The customer's tooling bolts to this plate: 15 kg, 350 N, centre of mass 100 mm up. Datum: underside centre; a 65 wide beam passes 1 mm below.
- Top: M6 on 48 x 48 (2 x 4), M5 at 57 x 38 (2 x 3), M4 on 30 x 30 (2 x 5), with sleeve seats 9, 8 and 7 H7.
- Saddle neck 24.8 x 93 reaches z 5.5, with M4 threads at x ±9.5, y ±13.5 and ±42.5, grease ports at y ±18, and 8 mm dowel nuts at y ±39.5 that stand 4 mm higher.
- Two belt tensioners, 23.5 wide, tops at z 6.6, slide in from the ends to y 46.5. They must lock after adjustment.
- An M6 funnel nipple at each end feeds one port.
- The ends must stay within y ±98; chips fall from above.

300 a year.

Everything underneath shares 15 mm of thickness. A pocket 5.5 deep takes the neck, and recesses 6.7 deep take the tensioners, leaving 8.3 mm above them. Each recess is 24 wide and set 0.25 mm off centre, so one wall is the tensioner's seat; two M5 set screws from the opposite flank press it there.

The plate is 180 x 79 mm. Lips 6 mm thick hang 13 mm down beside the beam, 1 mm clear, and shed chips.

Grease is the tight spot. Between the M4 and M6 rows only x 19 is free, so the nipple sits there and a way 73 mm deep runs inward, 2.3 mm and then 2 mm across. Its walls to the threads are 0.85 mm at least. A cross way, plugged at the flank, leads to the port. The M4 threads are blind, because the neck's pocket lies beside them.

The M5 and M6 threads are blind too. If they ran right through, chips would drop through unused ones onto the beam, and a screw that reached more than 16 mm below the top face would hit it. Both have thread to 9 mm below the top face, and the drill goes to 11.4 mm for M5 and 12 mm for M6. That leaves 2 mm of floor under the drill's point. The tooling's M5 and M6 screws must end within those 9 mm, and its M4 screws within 7.6 mm, or they jam before they clamp.

Milled from 6061-T6 bar on all six sides, drilled in a jig and anodised.

The part in build123d (millimetres):

```python
"""Carriage plate."""

import math
from build123d import *

PITCH = {3: 0.5, 4: 0.7, 5: 0.8, 6: 1.0}
TAP_DRILL = {3: 2.5, 4: 3.3, 5: 4.2, 6: 5.0}
CLEAR = {3: 3.4, 4: 4.5, 5: 5.5}
RUN_OUT = 3  # pitches of drilled hole under a blind thread
DRILL_POINT = 140
BREAK = 0.3  # edges and the mouths of fits
BLOCK_Y = 41
PORT_Y = 23
PLATE_L = 180
PLATE_W = 79
PLATE_T = 15
LIP_T, LIP_H, PLATE_BEVEL, PLATE_EDGE = 6, 13, 3.5, 0.5
GRIDS = [(6, 9, 2.1, 48, 48, 4), (5, 8, 2.1, 57, 38, 3), (4, 7, 1.6, 30, 30, 5)]
PLATE_SCREW_X = 9.5
PLATE_SCREW_Y = (13.5, 42.5)
M4_SINK_D, M4_SINK = 8, 4.6
BLIND_THREAD = {4: 7.6, 5: 9, 6: 9}  # no chip or screw gets through to the beam; M4 is shallower, beside the neck's pocket
RECESS_W, RECESS_H, RECESS_R = 24, 6.7, 2.6
NECK_IN, NECK_PLAY, NECK_POCKET_R = 5.5, 0.15, 3.5  # the saddle's neck reaches up into the plate
LOCK_Y = (54.5, 84.5)
LOCK_Z = 3.7
LOCK_WAY = 16
NIPPLE_X, NIPPLE_Z, NIPPLE_SINK_D, NIPPLE_SINK = 19, 7.5, 11.5, 1.5  # funnel nipple DIN 3405 A, M6, for a pointed nozzle
NIPPLE_THREAD = 10
NIPPLE_DRILL = 14.6
DUCT_D = 2
DUCT_Y = BLOCK_Y - PORT_Y
DUCT_PAST = 1
PLUG_THREAD = 6
DUCT_WIDE, DUCT_FINE_L = TAP_DRILL[3], 18  # the cross ways are stepped: only their last stretch is fine
DUCT_FIRST_D, DUCT_FIRST_L = 2.3, 46.5  # so are the long ones, between the mounting holes
NECK_W = 24.8
NECK_L = 93
TENSIONER_W = 23.5
NUT_HOLE = 8
NUT_Y = 39.5
NUT_UP = 4.3
SIDES = (-1, 1)
PLATE_SCREWS = [(s * PLATE_SCREW_X, t * y) for s in SIDES for t in SIDES for y in PLATE_SCREW_Y]
CROSS_NUTS = [(0, end * NUT_Y) for end in SIDES]
RECESS_X = (TENSIONER_W - RECESS_W) / 2  # the wall on the nipple's side is the tensioner's seat
NECK_POCKET = (NECK_W + 2 * NECK_PLAY, NECK_L + 2 * NECK_POCKET_R)
DUCTS = [(0, end * DUCT_Y) for end in SIDES]
DUCT_ALONG, DUCT_ACROSS = PLATE_L / 2 - DUCT_Y + DUCT_PAST, PLATE_W / 2 + DUCT_PAST
DOWN = (Align.CENTER, Align.CENTER, Align.MAX)


def facing_y(y, side):
    """A face across the travel that looks toward side; its first axis is x, its second z (or -z, looking toward +y)."""
    return Plane(origin=(0, y, 0), x_dir=(1, 0, 0), z_dir=(0, side, 0))


def on_y(y, side, points):
    """Places (x, z) on such a face, for holes that run into it."""
    return [facing_y(y, side).location * Pos(x, -side * z) for x, z in points]


def bored(*steps, point=False):
    """The room of a hole from z = 0 down, in steps of (diameter, depth); point: it ends in the drill's cone."""
    outline, top = [(0, 0)], 0
    for d, depth in steps:
        outline += [(d / 2, -top), (d / 2, -depth)]
        top = depth
    tip = steps[-1][0] / 2 / math.tan(math.radians(DRILL_POINT / 2)) if point else 0
    with BuildPart() as room:
        with BuildSketch(Plane.XZ):
            Polygon(*outline, (0, -top - tip), align=None)
        revolve(axis=Axis.Z)
    return room.part


def tapped(m, depth):
    """The room of a blind thread with its run-out."""
    return bored((m, depth), (TAP_DRILL[m], depth + RUN_OUT * PITCH[m]), point=True)


def mouth(d, size=BREAK):
    """The lead-in chamfer of a hole at z = 0."""
    with BuildPart() as room:
        Cone(d / 2, d / 2 + size, size, align=DOWN)
    return room.part


def plate_outline():
    """The carriage plate's section, in x and z."""
    half, lip = PLATE_W / 2, PLATE_W / 2 - LIP_T
    right = [(lip, 0), (lip, -LIP_H), (half - PLATE_BEVEL, -LIP_H), (half, PLATE_BEVEL - LIP_H), (half, PLATE_T - PLATE_BEVEL), (half - PLATE_BEVEL, PLATE_T)]
    return right + [(-x, z) for x, z in right[::-1]]


nipple = bored((NIPPLE_SINK_D, NIPPLE_SINK), (6, NIPPLE_THREAD), (TAP_DRILL[6], NIPPLE_DRILL), point=True)
along = bored((DUCT_FIRST_D, DUCT_FIRST_L), (DUCT_D, DUCT_ALONG), point=True)
across = bored((3, PLUG_THREAD), (DUCT_WIDE, DUCT_ACROSS - DUCT_FINE_L), (DUCT_D, DUCT_ACROSS), point=True)
down, nut = bored((DUCT_D, NIPPLE_Z - NECK_IN), point=True), bored((NUT_HOLE, NUT_UP))
lock = bored((CLEAR[5], LOCK_WAY), (5, (PLATE_W - TENSIONER_W) / 2))
nipple_lead, nut_lead = mouth(NIPPLE_SINK_D), mouth(NUT_HOLE)
grid_holes = [(bored((seat, depth)), mouth(seat), tapped(m, BLIND_THREAD[m])) for m, seat, depth, *_ in GRIDS]
with BuildPart() as plate:
    with BuildSketch(Plane.XZ):
        Polygon(*plate_outline(), align=None)
    extrude(amount=PLATE_L / 2, both=True)
    ends = plate.faces().sort_by(Axis.Y)
    chamfer(ends[0].edges() + ends[-1].edges(), PLATE_EDGE)
    for (*_, pitch_x, pitch_y, rows), rooms in zip(GRIDS, grid_holes):
        with Locations((0, 0, PLATE_T)):
            with GridLocations(pitch_x, pitch_y, 2, rows):
                for room in rooms:
                    add(room, mode=Mode.SUBTRACT)
    with Locations(*[(x, y, PLATE_T) for x, y in PLATE_SCREWS]):
        CounterBoreHole(CLEAR[4] / 2, M4_SINK_D / 2, M4_SINK, PLATE_T)
    with BuildSketch():  # pocket for the saddle's neck
        RectangleRounded(*NECK_POCKET, NECK_POCKET_R)
    extrude(amount=NECK_IN, mode=Mode.SUBTRACT)
    with BuildSketch():  # recesses for the belt tensioners
        with Locations(*[(end * RECESS_X, end * PLATE_L / 2) for end in SIDES]):
            RectangleRounded(RECESS_W, PLATE_L - NECK_L, RECESS_R)
    extrude(amount=RECESS_H, mode=Mode.SUBTRACT)
    on_neck = Plane(origin=(0, 0, NECK_IN), x_dir=(1, 0, 0), z_dir=(0, 0, -1))
    with Locations(*[Pos(x, y) * on_neck.location for x, y in CROSS_NUTS]):
        add(nut, mode=Mode.SUBTRACT)
        add(nut_lead, mode=Mode.SUBTRACT)
    with Locations(*[Pos(x, y) * on_neck.location for x, y in DUCTS]):
        add(down, mode=Mode.SUBTRACT)
    for end in SIDES:  # each nipple feeds one ball block
        with Locations(*on_y(end * PLATE_L / 2, end, [(end * NIPPLE_X, NIPPLE_Z)])):
            add(nipple, mode=Mode.SUBTRACT)
            add(nipple_lead, mode=Mode.SUBTRACT)
            add(along, mode=Mode.SUBTRACT)
        with Locations(Plane(origin=(end * PLATE_W / 2, end * DUCT_Y, NIPPLE_Z), z_dir=(end, 0, 0))):
            add(across, mode=Mode.SUBTRACT)
        with Locations(*[Plane(origin=(-end * PLATE_W / 2, end * y, LOCK_Z), z_dir=(-end, 0, 0)) for y in LOCK_Y]):
            add(lock, mode=Mode.SUBTRACT)

result = plate.part
```
